- Carries a robot's tool drive and tilts it about the wrist axis. Datum: wrist axis, middle of the joint.
- Wrist housing between the cheeks: 75 mm across, 97 mm wide.
- Tilt drive: output face 50 mm from the middle, with a 15 mm recess, six M3 threads and a 3 mm dowel on a 23 mm circle. A 15 mm bush, pressed into the fork, centres it in the recess.
- Other side: a 17 x 26 x 5 mm ball bearing, starting 51.5 mm from the middle.
- A 2 mm plastic cap on three 3 mm pegs closes each cheek, its outside 64 mm from the middle.
- Tool drive: 52 mm body, 88 mm long; its axis passes 77 mm from the wrist axis at right angles, its output face 72 mm ahead. Its front shoulder is 5 mm behind that face, with four M2.5 threads on a 46.5 mm circle and, toward the wrist axis, a 2 mm pin on a 46 mm circle, which stands out 3 mm.
- A rear cap with a 57.6 mm spigot closes the drive's room 116 mm behind the output face.
- Wires run inside from one drive to the other.
- Load: 5 N m steady, 20 N m in an emergency stop.
- Every gram here loads the shoulder. 300 a year.

Mass counts most this far out, so fork and drive barrel are one thin casting, with no joint between them. Investment casting in A356 gives the hollow bridge and the inner wire way; the seats of both drives are then milled and bored.

The cheeks are about 100 mm apart, 1 to 2 mm clear on each side. The drive cheek's floor is 4 mm at the output, with 3.5 mm under the screw heads. Six M3 screws at about 3 kN and a friction of 0.15 hold 6 × 3,000 × 0.15 × 0.0115 = 31 N m, above the 20 N m. The far cheek's floor is 3 mm, with a boss round the bearing.

The bridge begins 41 mm from the wrist axis, 3.5 mm clear of the housing, and has 2.5 mm walls.

The barrel is 62 mm across. It is 5 mm thick at the drive's short seat and 3 mm behind it, so only the seat needs a fine bore. A 9 mm blend joins barrel and bridge.

The model, in build123d:

```python
"""Wrist fork. J5 is the wrist axis, J6 the tool drive."""

from dataclasses import dataclass, replace
from functools import cache
from math import acos, atan2, cos, hypot, sin
from build123d import *

WRIST_OFFSET = 77  # J5 to the axis of J6
TOOL_SEAT = 72  # J5 to the output face of J6
WALL = 2.5  # of the hollow castings
NECK_WALL = 4.5  # of the shoulder fork's bridge, where the neck stands on it
SIDE_GAP = 1.5  # between a housing and its cheeks
BARREL_BLEND = 9
WINDOW_WIDTH, TROUGH_START, TROUGH_FLOOR = 20, 32, 2  # the plugs' way from a fork's cheek into its bridge
BARREL_D = 62
BARREL_BACK = 44
CAP_THICK = 2
CAP_SEAM = 0.4
CAP_LEDGE = 1.5
PEG_D = 3
PEG_LENGTH = 5
PEG_INSET = 5
PRY_WIDTH, PRY_DEPTH, PRY_MOUTH, PRY_REACH = 6, 1.5, 1.2, 2  # notches by which a screwdriver gets under a cap or plug
BOARD = 1.6
SLEEVE_WALL = 0.3  # of the braid round the harness in a joint
BEARING_FIT = 0.01
PIN_FIT, PIN_SLOT = 0.02, 0.6  # a pin clocks in a radial slot this much wider and longer, so that it does not fight the pilot
LEAD_IN = 0.4
FRICTION_SHIM = 0.13
GAP_SHIM = 0.5
PITCH = {2: 0.4, 2.5: 0.45, 3: 0.5, 4: 0.7, 5: 0.8, 8: 0.5, 20: 1}  # 8 and 20: the connectors' fine threads
CLEAR = {2: 2.4, 2.5: 2.9, 3: 3.4, 4: 4.5, 5: 5.5, 8: 9}
CAP_HEAD = {2: 3.8, 2.5: 4.5, 3: 5.5, 4: 7, 8: 13}  # ISO 4762, as high as the thread is wide
BUTTON_HEAD = {2.5: (4.7, 1.4), 3: (5.7, 1.65), 4: (7.6, 2.2)}  # ISO 7380
DRILL_POINT = 0.182  # height of a 140 degree point, times the diameter


@dataclass
class Actuator:
    """One size of joint drive."""

    name: str
    d: float
    bore: float
    tube_d: float
    nose: float  # the output stands this far before the front cap
    output_d: float
    recess_d: float
    seal: tuple  # outside, width
    cross: tuple  # crossed roller bearing: bore, outside, width
    lip: float  # how far the front cap reaches over it
    clamp: float  # from it to the flexspline
    pitch_d: float  # of the reducer's teeth
    spline: tuple  # circular spline: outside, width
    cup: tuple  # flexspline: length up to its teeth, boss diameter, boss thickness
    v_ring: tuple  # section, fitted width
    rim: float  # of the mid plate
    ball: tuple  # rotor bearings: bore, outside, width
    tail_ball: tuple  # the cable tube's rear bearing, likewise
    hub_d: float  # of the hub that carries brake disc and encoder ring
    motor: tuple  # stator's outside, air gap's diameter, stack, end windings
    case_d: float
    brake: tuple  # diameter, length, its disc's diameter
    brake_ohms: float
    lead: tuple  # the way of the motor's leads, outside the brake's coil and disc room: radius, hole
    board: tuple  # diameter, hole, radius and size of the holes for the motor's leads
    inlet_angle: float  # where the harness passes the board's rim
    posts: tuple  # thread, circle, length
    outlet: tuple  # of the outgoing harness: its bend out of the tube, radius and span of its tie, radius of its solder pads
    sleeve: tuple  # round that harness: its inside where it lies flat
    plug: tuple  # in the output: how far it stands out; length, width and height of its spout; amperes
    pin: tuple  # through housing, front cap and gear case: diameter, length, angle
    dowel: tuple  # diameter, length, depth; it is weakly glued, and stands out of a fork's cheek so that it can be pulled
    output_screws: tuple  # these five: thread, length, circle, number
    cup_screws: tuple
    bolts: tuple
    case_screws: tuple
    mount_screws: tuple

    def __post_init__(self):
        self.z_cross = self.nose + self.seal[1] + (1.5 if self.d > 60 else 1)
        self.z_cap = self.z_cross + self.lip
        self.z_clamp = self.z_cross + self.cross[2]
        self.z_hub = self.z_clamp - 2 - FRICTION_SHIM
        self.z_cup = self.z_clamp + self.clamp
        self.z_spline = self.z_cup + self.cup[0]
        self.z_wave = self.z_spline + 0.3
        self.z_plate = self.z_spline + self.spline[1]
        self.z_front = self.z_plate + 2
        self.z_case = self.z_plate + self.rim
        self.z_stack = self.z_front + self.ball[2] + 1
        self.z_stack_end = self.z_stack + self.motor[2]
        self.z_rear = self.z_stack_end + 1.5
        self.z_wall = self.z_stack_end + self.motor[3] + 1
        self.z_back = self.z_rear + self.ball[2] + 2
        self.z_post = self.z_back + 2
        self.z_board = self.z_post + self.posts[2]
        self.z_tail = self.z_board - 4.5
        self.z_ball = self.z_tail - self.tail_ball[2]
        self.z_end = self.z_ball - 1.1 - GAP_SHIM
        self.z_seat = self.z_back + 1  # where the hub begins
        self.z_flats = self.z_post + 2.5
        self.z_outlet = self.z_board + BOARD + SLEEVE_WALL + self.sleeve[1] / 2
        self.z_bolt = self.z_case - 0.8 - self.bolts[1]
        self.shoulder_d = self.cross[0] + 6
        self.gear_room = round(self.pitch_d + 2, 1)  # round the flexspline's teeth, on both sides of the circular spline
        self.shaft_bore = self.tube_d + 1
        self.nose_d = self.ball[0] - 1  # of the rotor shaft, under the wave generator
        self.flats = self.hub_d - 2  # of the hub, under the brake disc
        self.hub_pin = 2, round((self.hub_d - self.shaft_bore) / 2 - 0.5)  # it drives the hub from a slot in the shaft's end
        self.rotor_bore = self.ball[0] + 2
        self.wall = self.nose - SIDE_GAP  # of the housing that it is screwed to
        self.track_d = self.board[1] + 2  # the encoders' rings lie outside this circle
        self.head_r = self.track_d / 2 + 4.5


LARGE = Actuator(
    "Large", d=90, bore=17, tube_d=20, nose=6, output_d=55, recess_d=22, seal=(62, 4), cross=(40, 65, 10), lip=4, clamp=3,
    pitch_d=63.5, spline=(85, 10), cup=(21, 40, 4.5), v_ring=(4, 6), rim=7, ball=(25, 37, 7), tail_ball=(20, 27, 4), hub_d=30,
    motor=(70, 51, 14, 4), case_d=73, brake=(62, 10, 46), brake_ohms=65, lead=(30.5, 4), board=(72, 17, 29, 1.45), inlet_angle=-55, posts=(3, 56, 15),
    outlet=(8.5, 13, 11, 20), sleeve=(7.8, 2.9),
    plug=(13.5, 14, 9, 4.6, 30), pin=(4, 18, 11.25), dowel=(4, 16, 6), output_screws=(4, 12, 46, 8), cup_screws=(4, 16, 30, 8), bolts=(4, 50, 75, 8),
    case_screws=(2.5, 8, 80, 4), mount_screws=(4, 10, 81, 8))
SMALL = Actuator(
    "Small", d=52, bore=10, tube_d=12, nose=5, output_d=30, recess_d=15, seal=(37, 3), cross=(25, 41, 8), lip=3, clamp=2,
    pitch_d=35.56, spline=(50, 6), cup=(14, 23, 3.5), v_ring=(3, 4.5), rim=4, ball=(17, 23, 4), tail_ball=(12, 18, 4), hub_d=22,
    motor=(40, 28, 13, 3), case_d=43, brake=(43, 13, 30), brake_ohms=240, lead=(18.5, 3), board=(44, 10, 18, 0.85), inlet_angle=0, posts=(2, 38.5, 18),
    outlet=(7, 10.5, 8.5, 16), sleeve=(5.2, 2.4),
    plug=(6.5, 7, 5.6, 2.6, 7), pin=(2, 14, 0), dowel=(3, 10, 4), output_screws=(3, 8, 23, 6), cup_screws=(2.5, 12, 17.5, 6), bolts=(2, 35, 46, 8),
    case_screws=(2, 5, 47.2, 4), mount_screws=(2.5, 8, 46.5, 4))


@dataclass
class Fork:
    """A forked link: x runs from the joint toward the bridge, z along the joint."""

    name: str
    drive: Actuator
    r: float
    length: float
    half: float  # half its height at the far end
    gap: float  # middle to the inside of a cheek
    cheek: float
    corner: float  # where the cheeks turn into the bridge
    edge: float
    bridge: tuple  # its inside: where it lies in the middle, and at the edges
    cap: tuple  # radius, length, half its height at the far end, corner radius
    ribs: tuple  # radii of the ribbed ring
    floor: float  # under the drive cheek's cap
    idler: tuple  # bearing: bore, outside, width
    stub: tuple  # length, screw thread, screw length, circle, pilot
    cover_d: float
    cover_step: float  # degrees between the cover's screws
    feed: float  # the side from which the harness comes

    def __post_init__(self):
        self.outside = self.gap + self.cheek
        self.grip = self.floor - 0.5
        self.side = self.gap - SIDE_GAP  # half the width of the housing between the cheeks
        self.cover_face = self.gap - 0.6
        self.z_idler = self.gap + 1.5
        self.idler_seat = self.idler[1] - BEARING_FIT * (2 if self.idler[1] > 30 else 1)
        self.z_back = self.gap + self.side  # of the housing, from the actuator's output face
        self.z_rebate = self.z_back - SKIRT_LENGTH
        self.seat = Pos(0, 0, self.gap) * Rot(180, 0, 0)  # of the actuator
        self.case = self.seat * Rot(0, 0, self.feed - self.drive.inlet_angle)


SKIRT_LENGTH = 8.5
SHOULDER = Fork("Shoulder", LARGE, r=48.5, length=89, half=41, gap=61, cheek=16, corner=35, edge=6, bridge=(53, 68), cap=(37, 52, 32.5, 8),
                ribs=(23, 34), floor=6, idler=(25, 37, 7), stub=(11, 3, 16, 17, 10), cover_d=93, cover_step=45, feed=90)
WRIST = Fork("Wrist", SMALL, r=37.5, length=62, half=32.5, gap=50, cheek=14, corner=21, edge=5.5, bridge=(41, 43), cap=(28.5, 36, 25, 6),
             ribs=(17, 25), floor=4, idler=(17, 26, 5), stub=(9, 2.5, 14, 11, 5), cover_d=71, cover_step=72, feed=180)
SKIM = 0.5  # step where the machined inside of a drive cheek ends
IDLER_FLOOR = 3.5  # under an idler cheek's cap; that cheek carries no torque
LOW = (Align.CENTER, Align.CENTER, Align.MIN)
FLIP = Rot(180, 0, 0)
BARREL = Pos(WRIST_OFFSET, -TOOL_SEAT, 0) * Rot(-90, 0, 0)  # J6 in the wrist fork
BARREL_DRIVE = BARREL * Rot(0, 0, 180)


@dataclass
class Holes:
    """Like holes. Each place lies on the face, its z pointing out of the metal; a tapped hole's d is its thread."""

    places: list
    d: float
    depth: float
    kind: str = "drilled"  # or tapped, reamed
    blind: bool = False
    counterbore: tuple = None  # diameter, depth
    countersink: float = 0
    long: float = 0  # a milled slot is this much longer than wide, along the place's x

    @property
    def drill(self):
        if self.kind == "reamed":
            return round(self.d - (0.1 if self.d < 3 else 0.2), 1)
        return round(self.d - (self.kind == "tapped" and PITCH[self.d]), 2)

    @property
    def drill_depth(self):
        return self.depth + self.blind * {"drilled": 0, "tapped": 2 * PITCH.get(self.d, 0), "reamed": 0.7}[self.kind]

    @property
    def seats(self):
        """Where the screws' heads bear."""
        return [place * Pos(0, 0, -self.counterbore[1] if self.counterbore else 0) for place in self.places]

    def at(self, frame):
        return replace(self, places=[frame * place for place in self.places])


def ring(circle, number, z, start=0, down=False):
    """Places on a bolt circle."""
    return [Rot(0, 0, start + k * 360 / number) * Pos(circle / 2, 0, z) * Rot(180 * down, 0, 0) for k in range(number)]


def pin_slot(places, d, depth, blind=False, long=PIN_SLOT):
    return Holes(places, d + PIN_FIT, depth, blind=blind, long=long)


def outline(*corners):
    """Half the section of a round piece, from corners (diameter, z) or (diameter, z, chamfer)."""
    with BuildSketch(Plane.XZ) as section:
        with BuildLine():
            Polyline(*[(d / 2, z) for d, z, *_ in corners], close=True)
        make_face()
        for d, z, *edge in corners:
            if any(edge):
                chamfer(section.vertices().sort_by_distance((d / 2, z, 0))[0], edge[0])
    return section.sketch


def turned(*corners):
    with BuildPart() as piece:
        revolve(outline(*corners), Axis.Z)
    return piece.part


def hole_shape(h):
    side = [(h.d, 0.5), (h.d, -h.depth)]
    if h.counterbore:
        side[:1] = [(h.counterbore[0], 0.5), (h.counterbore[0], -h.counterbore[1]), (h.d, -h.counterbore[1])]
    if h.countersink:
        side[:1] = [(h.countersink, 0.5), (h.countersink, 0), (h.d, (h.d - h.countersink) / 2)]
    if h.drill_depth > h.depth:
        side += [(h.drill, -h.depth), (h.drill, -h.drill_depth)]
    return turned((0, 0.5), *side, (0, -h.drill_depth - h.blind * DRILL_POINT * h.drill))


def slot_shape(h):
    with BuildPart() as slot:
        with BuildSketch(Plane.XY.offset(0.5)):
            SlotCenterToCenter(h.long, h.d)
        extrude(amount=-h.depth - 0.5)
    return slot.part


def drill(*patterns):
    """Cuts hole patterns from the part that is being built."""
    for h in patterns:
        tool = slot_shape(h) if h.long else hole_shape(h)
        with Locations(*h.places):
            add(tool, mode=Mode.SUBTRACT)


def lead_in(d):
    """The chamfer at the mouth of a bore, which lies at z = 0."""
    return turned((0, -LEAD_IN), (d, -LEAD_IN), (d + 2 * LEAD_IN, 0), (0, 0))


def tangent(r, x, y):
    """Where a line from (x, y) touches the upper side of a circle about the origin."""
    angle = atan2(y, x) + acos(r / hypot(x, y))
    return r * cos(angle), r * sin(angle)


def seam(part, first, second):
    """The edges of a part along which two of its bodies meet."""
    skins = first.shell(), second.shell()
    return [e for e in part.edges() if all(skin.distance_to(e @ t) < 1e-3 for skin in skins for t in (0.3, 0.7))]


def output_places(a, z, down):
    """The screws and the dowel by which a link sits on an output; the harness passes between two screws."""
    _, _, circle, number = a.output_screws
    return ring(circle, number, z, 180 / number, down), ring(circle, 1, z, 180, down)


def output_grip(a):
    return (WRIST if a is SMALL else SHOULDER).grip


def link_holes(a, thick):
    """The holes of a link that is this thick on an output, in the actuator's frame."""
    thread = a.output_screws[0]
    screws, dowel = output_places(a, -thick, True)
    sink = thick - output_grip(a)
    return [Holes(screws, CLEAR[thread], thick, counterbore=(CAP_HEAD[thread] + 0.5, sink) if sink else None), pin_slot(dowel, a.dowel[0], thick)]


def mount_places(a, z):
    _, _, circle, number = a.mount_screws
    return ring(circle, number, z, 45, True)


def pin_place(a, z):
    """The case's pin. An actuator's zero is set on the bench between it and the output's dowel."""
    return ring(a.bolts[2], 1, z, a.pin[2], True)


def mount_holes(a, frame=Location(), face=SIDE_GAP):
    """The screws' holes and the pin's slot in the wall that carries an actuator, whose case has this frame."""
    thread = a.mount_screws[0]
    wide, high = BUTTON_HEAD[thread]
    screws = Holes(mount_places(a, face), CLEAR[thread], a.nose - face, counterbore=(round(wide + 0.5), SIDE_GAP - face + high + 0.1))
    return [screws.at(frame), pin_slot(pin_place(a, face), a.pin[0], a.nose - face).at(frame)]


def seat_room(a, depth, inside, stock):
    """The room that an actuator takes in its housing, from the output's opening through the seat to this depth, in the actuator's frame."""
    throat, seat, ramp = a.output_d + 3, a.d - 2 * stock, a.z_cap - 2
    return [(0, -10), (throat, -10), (throat, a.nose + stock), (seat, a.nose + stock, stock), (seat, ramp - stock),
            (inside, ramp + (inside - a.d) / 2), (inside, depth)]


def fork_block(f, inset=0):
    r, length, half, outside = f.r - inset, f.length - inset, f.half - inset, f.outside - inset
    x, y = tangent(r, length, half)
    with BuildPart() as block:
        with BuildSketch():
            with BuildLine():
                ThreePointArc((x, y), (-r, 0), (x, -y))
                Polyline((x, -y), (length, -half), (length, half), (x, y))
            make_face()
        extrude(amount=outside, both=True)
        fillet(block.edges().filter_by(Axis.Y).group_by(Axis.X)[-1], f.corner - inset)
        sides = block.faces().filter_by(lambda face: abs(face.normal_at().Y) > 0.9 or face.center().X < -r / 2)
        fillet([e for e in sides.edges() if (e @ 0.5).X > x + 1 or abs((e @ 0.5).Z) > 1], f.edge - inset)
    return block.part


def fork_slot(f, grow=0, stock=0):
    """The gap between the cheeks; the bridge's edges are cut back so that they pass the link before it."""
    middle, edges = f.bridge
    ridge, wide, corner = f.r - 19, f.r + 1, edges + (edges - middle) * 0.4
    with BuildPart() as slot:
        with BuildSketch(Plane.XY.offset(-f.gap - SKIM - grow)):
            Polygon((-wide, -wide), (corner, -wide), (middle, -ridge), (middle, ridge), (corner, wide), (-wide, wide), align=None)
            if grow:
                offset(amount=grow, kind=Kind.INTERSECTION)
        extrude(amount=2 * (f.gap + grow))
        if not grow and not stock:
            with Locations((f.drive.output_d / 2 + 2, 0, f.gap)):
                Box(2 * wide, 2 * wide, 2 * SKIM, align=(Align.MAX, Align.CENTER, Align.MAX))
    return slot.part


def cap_sketch(f, grow=0):
    r, length, half, corner = (size + grow for size in f.cap)
    x, y = tangent(r, length - 3, half)
    with BuildSketch() as cap:
        with BuildLine():
            ThreePointArc((x, y), (-r, 0), (x, -y))
            Line((x, -y), (length - 3, -half))
            ThreePointArc((length - 3, -half), (length, 0), (length - 3, half))
            Line((length - 3, half), (x, y))
        make_face()
        fillet(cap.vertices().group_by(Axis.X)[-1], corner)
    return cap.sketch


def peg_points(f):
    r, length, half, _ = f.cap
    return [(PEG_INSET - r, 0), (length - PEG_INSET - 3.5, half - PEG_INSET - 1), (length - PEG_INSET - 3.5, PEG_INSET + 1 - half)]


def peg_places(f):
    """Their x points to the cap's edge."""
    return [Pos(x, y) * Rot(0, 0, angle) for (x, y), angle in zip(peg_points(f), (180, 45, -45))]


def pry_notches(f):
    with BuildSketch() as notches:
        with Locations(*peg_places(f)):
            Rectangle(3 * PEG_INSET, PRY_WIDTH, align=(Align.MIN, Align.CENTER))
        add(cap_sketch(f, CAP_SEAM + PRY_MOUTH), mode=Mode.INTERSECT)
        add(cap_sketch(f, -PRY_REACH), mode=Mode.SUBTRACT)
    return notches.sketch


def cheek_pocket(f, idler, stock):
    """The room under a cap, with the bore for the centring bush or the idler bearing."""
    floor, ledge = f.gap + (IDLER_FLOOR if idler else f.floor), f.outside - CAP_THICK
    _, outside, width = f.idler
    with BuildPart() as pocket:
        with BuildSketch(Plane.XY.offset(floor)):
            add(cap_sketch(f, -CAP_LEDGE))
            with Locations(*[place * Pos(4, 0) for place in peg_places(f)]):
                SlotCenterToCenter(8, PEG_D + 3.5, mode=Mode.SUBTRACT)
                RectangleRounded(7, PRY_WIDTH + 3, 1.5, mode=Mode.SUBTRACT)
        extrude(amount=ledge - floor)
        with BuildSketch(Plane.XY.offset(ledge)):
            add(cap_sketch(f, CAP_SEAM))
        extrude(amount=CAP_THICK + 1)
        with BuildSketch(Plane.XY.offset(ledge - PRY_DEPTH)):
            add(pry_notches(f))
        extrude(amount=PRY_DEPTH + CAP_THICK + 1)
        if idler:
            boss, seat, throat, shoulder = f.z_idler + width, f.idler_seat - 2 * stock, outside - 3, f.z_idler + stock
            Cylinder(outside / 2 + 3, boss, align=LOW, mode=Mode.SUBTRACT)
            add(turned((0, f.gap - 1), (throat, f.gap - 1), (throat, shoulder), (seat, shoulder), (seat, boss - LEAD_IN), (seat + 2 * LEAD_IN, boss), (0, boss)))
        else:
            with Locations((0, 0, f.gap - 1)):
                Cylinder(f.drive.recess_d / 2 - stock, f.floor + 2, align=LOW)
            if not stock:
                add(Pos(0, 0, floor) * lead_in(f.drive.recess_d))
    return pocket.part


def fork_holes(f):
    pegs = [side * Pos(x, y, f.outside - CAP_THICK) for side in (Location(), FLIP) for x, y in peg_points(f)]
    return [*(h.at(f.seat) for h in link_holes(f.drive, f.floor)), Holes(pegs, PEG_D, PEG_LENGTH + 0.5, "reamed", blind=True)]


def cheeks(f, stock):
    """Cuts the gap and the pockets from the fork that is being built."""
    add(fork_slot(f, stock=stock), mode=Mode.SUBTRACT)
    add([cheek_pocket(f, False, stock), FLIP * cheek_pocket(f, True, stock)], mode=Mode.SUBTRACT)


def bridge_room(f):
    """The hollow of the bridge, with a window to each cheek's pocket for the harness.."""
    start, low, high = f.cap[1] + WALL, f.gap + f.floor, f.outside - CAP_THICK - 1.5
    with BuildPart() as room:
        add(fork_block(f, WALL))
        split(bisect_by=Plane.YZ.offset(start))
        if f is SHOULDER:
            split(bisect_by=Plane.YZ.offset(f.length - NECK_WALL), keep=Keep.BOTTOM)
        add(fork_slot(f, WALL), mode=Mode.SUBTRACT)
        with Locations((start - 3, 0, (low + high) / 2 + 0.1), (start - 3, 0, -(low + high) / 2 - 0.1)):
            Box(12, WINDOW_WIDTH, high - low - 0.2)
        if f is SHOULDER:  # the drive cheek's window is sunk, so that the finished harness passes with its 30 A plug first
            with BuildSketch(Plane.XZ):
                sill = f.gap + TROUGH_FLOOR
                Polygon((TROUGH_START - f.floor, low + 1), (TROUGH_START, sill), (start + 3, sill), (start + 3, low + 1), align=None)
            extrude(amount=WINDOW_WIDTH / 2, both=True)
    return room.part


BARREL_END = TOOL_SEAT + BARREL_BACK  # from the output face of J6
BARREL_REBATE = (57.6, 4)


@cache
def wrist_fork_body(stock=0):
    block, barrel = fork_block(WRIST), BARREL * turned((0, SIDE_GAP), (BARREL_D, SIDE_GAP, 1.5), (BARREL_D, BARREL_END, 0.3), (0, BARREL_END))
    with BuildPart() as body:
        add([block, barrel])
        fillet(seam(body.part, block, barrel), BARREL_BLEND)
        cheeks(WRIST, stock)
    return body.part


@cache
def wrist_fork_room(stock=0):
    inside, rebate, wide = BARREL_D - 2 * WALL - 1, BARREL_END - BARREL_REBATE[1] + stock, BARREL_REBATE[0] - 2 * stock
    with BuildPart() as room:
        add(bridge_room(WRIST))
        add(BARREL * turned(*seat_room(SMALL, rebate, inside, stock), (wide, rebate), (wide, BARREL_END + 12), (0, BARREL_END + 12)))
    return room.part


def wrist_fork_holes():
    return [*fork_holes(WRIST), *mount_holes(SMALL, BARREL_DRIVE)]


with BuildPart() as fork:
    add(wrist_fork_body())
    add(wrist_fork_room(), mode=Mode.SUBTRACT)
    drill(*wrist_fork_holes())

result = fork.part
```
